This is the upper shell of the floor of a sealed wafer pod, and 5,000 are needed a year. Heights are from the floor's underside. The shell must stay within the outline of the port door that lowers it, 261.86 x 271.42 mm at least, R13.08, and carry a 1.9 kg cassette on its top at 19 mm. A rubber gasket with a 2.5 mm wide foot and a 1.3 mm lip, 4 mm high in all, sits on it. The box's sealing edge, on a 249.5 x 258.5 mm line with R18.25 corners, bends that lip down to 17.6 mm, with the foot centred 5 mm inside the line. A 3 mm bottom plate closes the shell. Between them, latch fingers 22.5 mm wide leave through the front and back edges at x = ±64.5, and push up under the deck at 15.5 mm, 111 mm from the centre, with 52 N at each end. A cam, turning on the bottom plate's 10 mm pivot at the centre, moves the fingers through two rollers in its tracks; latched, these stand at x = 0, y = ±32, and their 5 mm heads reach up to 16.2 mm. Two leaf springs, the detents, hold the cam; they stand at x = ±45, with their tops at 10.3 mm. The box's flange, 19.5 mm up, has two 5.5 mm holes at x = ±124, y = 128.5 for pins on the shell, so that the floor goes in only one way round. Static must drain through it, and no leak may reach the wafers.

The deck has to stay flat enough for a soft lip to follow, while the latch needs the space beneath it. The plate is injection moulded in conductive PC, 261 x 270.6 mm, with a 3.5 mm deck. Ribs 2.5 mm thick reach down 12.2 mm, to just above the bottom plate: four run front to back and four short ones run across at y = ±40.

The gasket's foot is gripped in a 2.1 mm groove, 0.4 mm narrower than the foot. Beside it a 6.6 mm channel, 4 mm deep, gives the lip room to bend. The finger windows are 24 mm wide and open at the rim's foot, so the mould needs no slides for them. They stop at 12.5 mm, leaving 2.5 mm of plastic under the groove.

Sixteen blind screw bosses join the bottom plate. Only four screw holes pierce the deck, for the cassette's guides, and each has a recess for an O-ring.

The model, in CadQuery:

```python
"""Door upper plate."""

from math import radians, tan
import cadquery as cq

DRAFT, FINE_DRAFT = 1, 0.6
PLAY = 0.3  # between moulded pieces that run
RIB = 2
WALL = 3.5
FLANGE_Z = 19.5
BODY_X, BODY_Y, BODY_R = 126.5, 131, 20
LATCH_X, PRONG_PITCH = 64.5, 14.5
KEY_X = 124
KEY_Y = 128.5
KEY_D = 3.5
SEAL_X, SEAL_Y, SEAL_R = BODY_X - WALL / 2, BODY_Y - WALL / 2, BODY_R - WALL / 2
GROOVE_Z, GROOVE_AT, GROOVE_W = 15, -5, 2.1  # names that end in _AT count outward from the sealing edge
CHANNEL_W, CHANNEL_AT, LAND_Z = 6.6, 0.5, 17.2
HUMP_IN_AT, HUMP_OUT_AT = -8, 5.3
DOOR_X, DOOR_Y, DOOR_R = 130.5, 135.3, 13  # SEMI E19.4 port door: 261.86 x 271.42 at least, R13.08
DOOR_H = 19
DECK_Z, RIM_WALL, LOWER_T, THIN = 15.5, 3, 3, 2.5
LABELS = [(102, 81, 26, 66), (84, -101, 62, 24)]  # x, y, length, width
DEEP_RIB_X, CROSS_RIB_Y, HUB_SCREW_X = (88, 112), 40, 30
DOOR_SCREWS = [(a * x, b * y) for x, y in ((112, 112), (112, CROSS_RIB_Y), (30, 117.5), (HUB_SCREW_X, CROSS_RIB_Y)) for a in (-1, 1) for b in (-1, 1)]
SCREW_BOSS_Z = 6.2
SCREW_HOLE_Z = 16.9
SCREW_CUP_D = 11.5
CAM_Z = 3.5
CAM_T = 3
CAM_PIVOT_D = 10
TRACK_R = 32
ROLLER_HEAD_D = 5
ROLLER_HEAD_T = 1
KEEPER_Y, KEEPER_Z = 26.5, 12.2
CAM_TOP = CAM_Z + CAM_T
PRONG_W = 8
FINGER_W = PRONG_PITCH + PRONG_W
WINDOW_Z = GROOVE_Z - THIN
DETENT_X = 45
DETENT_H = 7
DETENT_Z = 3.3
LONG_GUIDE_Y = 34
LONG_SCREW_PITCH = 76
SHORT_GUIDE_Y = -28
SHORT_SCREW_PITCH = 52
SMALL_PILOT = 2.55
SMALL_CLEAR = 3.3
GUIDE_RING_D, RING_CORD, RING_SEAT, RING_ROOM = 3, 1.5, 1.1, 0.8


def block(length, width, start, end, radius=0, draft=DRAFT):
    """A drafted pad, rib or pocket."""
    plan = cq.Sketch().rect(length, width)
    if radius:
        plan = plan.vertices().fillet(radius)
    solid = cq.Workplane("XY").placeSketch(plan).extrude(abs(end - start), taper=draft)
    if end < start:
        solid = solid.mirror("XY")
    return solid.translate((0, 0, start))


def boss(d, start, end, draft=DRAFT):
    """A drafted boss or recess."""
    height = abs(end - start)
    cone = cq.Solid.makeCone(d / 2, d / 2 - height * tan(radians(draft)), height, cq.Vector(0, 0, start), cq.Vector(0, 0, 1 if end > start else -1))
    return cq.Workplane(obj=cone)


def pin(d, start, end):
    """A straight pin or pin hole."""
    return cq.Workplane("XY", origin=(0, 0, start)).circle(d / 2).extrude(end - start)


def at(points, tool):
    """Copies of a tool at several points."""
    return cq.Workplane("XY").pushPoints(points).eachpoint(lambda loc: tool.val().moved(loc))


def corners(x, y):
    return [(a * x, b * y) for a in (-1, 1) for b in (-1, 1)]


def seal_block(offset, start, end, draft=DRAFT):
    """A drafted block within the line of the seal, grown by offset."""
    return block(2 * (SEAL_X + offset), 2 * (SEAL_Y + offset), start, end, SEAL_R + offset, draft)


def seal_ring(at, width, start, end, draft=FINE_DRAFT):
    """A band along the seal whose two sides close in from start to end."""
    outer = seal_block(at + width / 2, start, end, draft)
    inner = seal_block(at - width / 2 + abs(end - start) * tan(radians(draft)), end, start, draft)
    return outer.cut(inner)


def finger_windows():
    """Four notches in the door's rim"""
    return at(corners(LATCH_X, DOOR_Y), block(FINGER_W + 1.5, 10, 0, WINDOW_Z))


def guide_screws():
    return [(side * pitch / 2, y) for pitch, y in ((LONG_SCREW_PITCH, LONG_GUIDE_Y), (SHORT_SCREW_PITCH, SHORT_GUIDE_Y)) for side in (-1, 1)]


rib_end_x, rib_z = DOOR_X - RIM_WALL / 2, LOWER_T + PLAY
plate = (
    block(2 * DOOR_X, 2 * DOOR_Y, 0, GROOVE_Z, DOOR_R, FINE_DRAFT)
    .union(seal_block(HUMP_OUT_AT, GROOVE_Z, DOOR_H))
    .cut(block(2 * (DOOR_X - RIM_WALL), 2 * (DOOR_Y - RIM_WALL), 0, WINDOW_Z, DOOR_R - RIM_WALL, FINE_DRAFT))
    .cut(seal_block(HUMP_IN_AT, WINDOW_Z, DECK_Z, 3))
    .cut(finger_windows())
)

# Deep ribs stiffen the deck, low ones keep the detents down
deep_ribs = [(side * x, 0) for x in DEEP_RIB_X for side in (-1, 1)]
plate = (
    plate
    .union(at(deep_ribs, block(THIN, 2 * (DOOR_Y - RIM_WALL / 2), GROOVE_Z - 0.5, rib_z, draft=FINE_DRAFT)))
    .union(at(deep_ribs, block(THIN, 2 * SEAL_Y, DECK_Z, GROOVE_Z - 0.5, draft=FINE_DRAFT)))
    .union(at(corners((HUB_SCREW_X + rib_end_x) / 2, CROSS_RIB_Y), block(rib_end_x - HUB_SCREW_X, THIN, GROOVE_Z - 0.5, rib_z, draft=FINE_DRAFT)))
    .union(at(corners((HUB_SCREW_X + SEAL_X) / 2, CROSS_RIB_Y), block(SEAL_X - HUB_SCREW_X, THIN, DECK_Z, GROOVE_Z - 0.5, draft=FINE_DRAFT)))
    .union(at([(-DETENT_X, 0), (DETENT_X, 0)], block(RIB, 2 * CROSS_RIB_Y, DECK_Z, DETENT_Z + DETENT_H + PLAY)))
    .union(block(2 * DEEP_RIB_X[1], RIB, DECK_Z, KEEPER_Z))
    .union(block(RIB, 2 * KEEPER_Y, DECK_Z, KEEPER_Z))  # keeps the rollers in their tracks when an unlatched door is turned over
    .cut(at([(0, -TRACK_R), (0, TRACK_R)], boss(ROLLER_HEAD_D + 2, DECK_Z, DECK_Z + ROLLER_HEAD_T)))
    .union(boss(CAM_PIVOT_D + 5, DECK_Z, CAM_TOP + PLAY))
    .cut(boss(CAM_PIVOT_D + 2 * PLAY, CAM_TOP + PLAY, DECK_Z, FINE_DRAFT))
    .cut(at(DOOR_SCREWS, boss(SCREW_CUP_D + 2 * PLAY, LOWER_T, SCREW_BOSS_Z)))
    .union(at(DOOR_SCREWS, boss(6.5, DECK_Z, SCREW_BOSS_Z)))
    .cut(at(DOOR_SCREWS, boss(SMALL_PILOT, SCREW_BOSS_Z, SCREW_HOLE_Z, FINE_DRAFT)))
)

# A narrow groove grips the gasket's foot; its lip bends over a low land into the open channel
plate = (
    plate
    .cut(seal_ring(GROOVE_AT, GROOVE_W, DOOR_H, GROOVE_Z))
    .cut(seal_ring(CHANNEL_AT, CHANNEL_W, DOOR_H, GROOVE_Z))
    .cut(seal_ring(GROOVE_AT + GROOVE_W, 2 * GROOVE_W, DOOR_H, LAND_Z))
)
for x, y, length, width in LABELS:
    plate = plate.cut(block(length, width, DOOR_H, DOOR_H - 0.4, 6).translate((x, y, 0)))
plate = (
    plate
    .union(at([(-KEY_X, KEY_Y), (KEY_X, KEY_Y)], boss(KEY_D, GROOVE_Z, FLANGE_Z + 2.8)))
    .edges(">Z")
    .chamfer(0.8)
    # the only holes inside the seal, each closed by an O-ring
    .cut(at(guide_screws(), pin(SMALL_CLEAR, DECK_Z, DOOR_H)))
    .cut(at(guide_screws(), pin(GUIDE_RING_D + 2 * RING_CORD + RING_ROOM, DOOR_H - RING_SEAT, DOOR_H)))
)

result = plate
```
